- A rod eye swings on a robot's crank pin through a roller bearing, 50 × 90 × 28 mm. Close the eye's open side and keep the bearing in.
- The bearing lies in a 90 mm bore against a shoulder. Its outer ring ends 14 mm below the eye's face, and is 77 mm inside.
- The eye is 116 mm across at its middle and, with its draft, 114.5 mm at this face, with six M5 threads, 12 mm deep, on a 103 mm circle.
- On the pin, a 60 mm washer and a screw head stand up in the middle, to 4 mm above the eye's face. They do not swing with the eye.
- The 38 kN rod force is radial, so the cover only stops sideways creep.
- Spatter and dust outside, grease inside.
- Volume: 300 a year.

One turned piece can both close the eye and hold the bearing, which saves a circlip and its groove.

A collar reaches 13.8 mm into the bore and ends 0.2 mm short of the bearing's outer ring. It is 89.8 mm outside, to slide in, and 78 mm inside, so it stays off the rolling parts and leaves 9 mm round the washer. A 14 mm collar meets the ring just as the plate meets the eye, so one made slightly too long holds the plate off and lets dust in. The collar's length is held within 0.1 mm either way, and the eye's designer is asked to hold the 42 mm depth of the bore as closely. The plate then always seats, and the eye can creep about 0.5 mm at most, which still clears the screw head.

The plate is 114 mm across and 9 mm thick. Its middle is hollowed 5 mm deep, which clears the standing screw head by 1 mm and leaves 4 mm of steel over it.

Six M5 heads sit in counterbores 5 mm deep, flush with the surface, so nothing catches on the swinging eye. 4 mm of metal stays under each. The eye's threads set the 103 mm circle, so the counterbores come close to the plate's edge. At 9 mm across they leave 0.25 mm round the 8.5 mm heads, and 1 mm of rim outside. The plate's outer edge is rounded by only 0.3 mm, so 0.7 mm of that rim stays flat. With 9.5 mm counterbores only 0.75 mm of rim is left, and a 0.8 mm chamfer cuts it to a sharp edge that a knock can bend.

C45 bar suits turning, and shrugs off spatter and knocks. The holes are drilled afterwards.

The part in CadQuery (millimetres):

```python
"""Eye cover."""

import cadquery as cq

CLEARANCE = {3: 3.4, 4: 4.5, 5: 5.5, 6: 6.6, 8: 9, 10: 11, 12: 13.5, 16: 17.5}  # ISO 273, medium
LEAD_IN = 0.8  # chamfer at the mouth of each seat
EYE_WIDTH = 56
EYE_BEARING = (50, 90, 28)
EYE_SCREWS, EYE_COVER = (51.5, 30, 360, 6), (57, 9)
EYE_LIP = (EYE_WIDTH - EYE_BEARING[2]) / 2
EYE_COLLAR = EYE_LIP - 0.2  # short of the bearing's ring, so that the plate always seats; held within 0.1 either way, like the depth of the eye's bore
EYE_EDGE = 0.3  # radius of the cover's outer edge; a full chamfer would cut the rim outside the counterbores sharp

piece = (
    cq.Workplane("XY")
    .circle(EYE_COVER[0])
    .extrude(EYE_COVER[1])
    .faces(">Z")
    .edges()
    .fillet(EYE_EDGE)
    .faces("<Z")
    .edges()
    .chamfer(LEAD_IN)
)

collar = (
    cq.Workplane("XY")
    .circle(EYE_BEARING[1] / 2 - 0.1)
    .extrude(-EYE_COLLAR)
)

piece = (
    piece.union(collar)
    .cut(cq.Workplane("XY", origin=(0, 0, -EYE_COLLAR)).circle(39).extrude(EYE_COLLAR + 5))
    .faces("<Z")
    .edges()
    .chamfer(LEAD_IN)
)

result = (
    piece.faces(">Z")
    .workplane(origin=(0, 0, EYE_COVER[1]))
    .polarArray(*EYE_SCREWS)
    .cboreHole(CLEARANCE[5], 9, 5)  # close round the heads, to leave a rim outside
)
```
